A take-out robot's carriage travels along a beam and trails its cables in a drag chain, which needs something to lie on beside the beam. The beam's side is flat and 180 mm high. It has four M6 threads in a row, 510 mm apart and 112 mm above the beam's lower edge; the first is 180 mm from the beam's front end.

The chain's fixed end is 1,630 mm from that front end, and the chain lies forward of it. It holds a bundle 40 mm thick and weighs about 5 kg per metre. A motor hanging from the carriage passes 165 mm out from the beam's side. The chain lands and lifts with every cycle, day and night. Yearly need: 60.

The chain has to be carried and also kept from wandering into the passing motor, so a flat shelf won't do. A trough with unequal sides will: 80 mm high against the beam, where the screws go, and 40 mm on the outside, which keeps the chain in but lets it roll in and out from above.

It is 140 mm wide overall. That leaves 136 mm inside for the chain round its 40 mm bundle, and 25 mm to the motor. The length of 1,670 mm starts 110 mm from the beam's front end and runs 150 mm past the fixed end, so the anchor sits in the trough too. The beam's four screws don't hold the chain, so the floor has two slots of its own for the chain's end bracket, side by side and 40 mm behind the fixed end. They take two M6 screws, with washers and lock nuts under the floor. The bracket's hole spacing isn't given, and plain holes would fit only one. Slots 6.6 mm wide and 41.6 mm long fit any spacing from 30 to 100 mm. They lie across the trough, so the chain's pull along it can't drag the screws down the slots.

One sheet of 2 mm DC01 with two folds is stiff enough: 1.67 × 5 = 8 kg of chain is shared by four M6 screws, 60 mm above the trough's underside. It is laser-cut, folded and powder coated.

The part in OpenSCAD (millimetres):

```openscad
// Chain tray. x runs out from the beam's side, z up from the trough's underside and y back along the beam; y = 0 is 530 mm from the beam's front end.

$fn = 96;
eps = 0.01;

CLEAR_M6 = 6.6;  // ISO 273
SHEET = 2;
BEND = 2;

function row(first, pitch, count) = [for (k = [0 : count - 1]) first + k * pitch];

TRAY_Y = [-420, 1250];
TRAY_BOLTS = row(-350, 510, 4);
TRAY_BOLT_Z = 60;
TRAY_W = 140;
BEAM_SIDE_H = 80;
OUTER_SIDE_H = 40;
ANCHOR_X = [37.5, 102.5];  // middles of the slots for the chain's end bracket
ANCHOR_Y = 1140;
ANCHOR_SLOT_L = 35 + CLEAR_M6;  // for brackets with holes 30 to 100 apart

// Outline of the trough with bottom corners of radius r about the bends' centres.
module bend_outline(r, top) {
    c = BEND + SHEET;
    hull() {
        for (x = [c, TRAY_W - c])
            translate([x, c]) circle(r);
        translate([c - r, c]) square([TRAY_W - 2 * (c - r), top - c]);
    }
}

module folded_section() {
    difference() {
        bend_outline(BEND + SHEET, BEAM_SIDE_H);
        bend_outline(BEND, BEAM_SIDE_H + eps);
        // the outer side is lower
        translate([TRAY_W - SHEET - 1, OUTER_SIDE_H])
            square([SHEET + 2, BEAM_SIDE_H]);
    }
}

module slot(length, d) {
    hull()
        for (side = [-1, 1])
            translate([side * (length - d) / 2, 0]) circle(d = d);
}

module trough() {
    difference() {
        translate([0, TRAY_Y[1], 0])
            rotate([90, 0, 0])
                linear_extrude(TRAY_Y[1] - TRAY_Y[0])
                    folded_section();

        for (y = TRAY_BOLTS)
            translate([-eps, y, TRAY_BOLT_Z])
                rotate([0, 90, 0])
                    cylinder(d = CLEAR_M6, h = SHEET + 2 * eps);

        for (x = ANCHOR_X)
            translate([x, ANCHOR_Y, -eps])
                linear_extrude(SHEET + 2 * eps)
                    slot(ANCHOR_SLOT_L, CLEAR_M6);
    }
}

trough();
```
